- Passes heat from a pump's oil sump to water tubes: 2.9 kW with the oil at most 60 K hotter than the water. Expected oil film: 230 to 330 W/m²K.
- Datum: cover joint z 0, x across, y up; mm.
- Ten 10 mm copper tubes along z at (−125, −60), (−102, −79.3), (−86, −60.1), (−60, −75.1), (−40.8, −59.1), (−14.8, −74.1), (1.2, −93.2), (−28.8, −93.2), (−53.7, −95.4), (−83.2, −90.2).
- Free length: z 28 to 115.
- Oil stands up to y −45.
- A drum of radius 77 turns about (51, 0) and drives the oil across the shafts; keep 5 clear.
- Housing wall: radius 112 about x ±51, flat between.
- 800 sets a year.

Bare tube can't do it: ten lengths of 87 mm have 0.027 m², which at 330 W/m²K and 60 K pass under 0.6 kW. At 230 W/m²K the oil side needs 0.21 m², over seven times as much.

I thread 25 copper plates on the tubes. Each has about 6,700 mm² a side, 0.33 m² in all. At 230 W/m²K and 60 K that could pass 4.6 kW, which leaves a margin for the water film and for the plates' own temperature drop. A stall run must prove it.

The plates stand across the shafts, edge on to the stream that the drum drives. They are 0.4 mm thick at 3.5 mm pitch, so 3.1 mm stays open for thick, cold oil, and the pack is 84.4 mm long. The outline fills the sump: its top lies at the oil level, a slanted edge passes the drum at 6 mm, and the lower corner is rounded to follow the wall.

The plates are pressed from strip. A collar round every hole spaces the next plate and gives the braze a long joint.

The model, in build123d:

```python
"""Coil fins. Collared plates on ten passes of tube, 0.3 m2 of them under the running oil level. They stand edge on to the stream that the drum drives
toward -x, and its spray drains down between them. At a stall 2.9 kW should hold the sump 45 to 60 K over the water, which the stall run must prove.
Here z 0 is the first plate's face, which stands at z 28 from the cover joint; x and y are the brief's."""

from itertools import accumulate
from build123d import *

BRAZE_GAP = 0.1
COIL_D = 10
FIRST_PASS, PASS_HEADINGS = (-125, -60), (-40, 50, -30, 40, -30, -50, 180, 185, 170)  # the cooler's tubes, and the way from each to the next
HAIRPIN_PITCH = 30
RETURN_PITCH = 25
PLATES, PLATE_T, PLATE_PITCH = 25, 0.4, 3.5  # the cooler's fins
PLATE_OUTLINE = [(14, -106, 4), (14, -81, 4), (-22, -45, 4), (-147, -45, 2), (-112, -106, 105)]
UP = (Align.CENTER, Align.CENTER, Align.MIN)
PASS_STEPS = [Vector((HAIRPIN_PITCH, RETURN_PITCH)[k % 2], 0).rotate(Axis.Z, heading) for k, heading in enumerate(PASS_HEADINGS)]
PASSES = list(accumulate(PASS_STEPS, initial=Vector(FIRST_PASS)))


def outline(points, plane=Plane.XY):
    """A closed sketch; a third number rounds that corner."""
    with BuildSketch(plane) as sketch:
        Polygon(*[p[:2] for p in points], align=None)
        for p in points:
            if len(p) > 2:
                fillet(sketch.vertices().sort_by_distance((p[0], p[1], 0))[0], p[2])
    return sketch.sketch


COIL_END_SOCKET = COIL_D + BRAZE_GAP

with BuildPart() as pack:
    with BuildSketch(*[Plane.XY.offset(k * PLATE_PITCH) for k in range(PLATES)]):
        add(outline(PLATE_OUTLINE))
    extrude(amount=PLATE_T)
    length = (PLATES - 1) * PLATE_PITCH + PLATE_T
    with Locations(*PASSES):
        Cylinder(COIL_END_SOCKET / 2 + PLATE_T, length, align=UP)
        Cylinder(COIL_END_SOCKET / 2, length, align=UP, mode=Mode.SUBTRACT)

result = pack.part
```
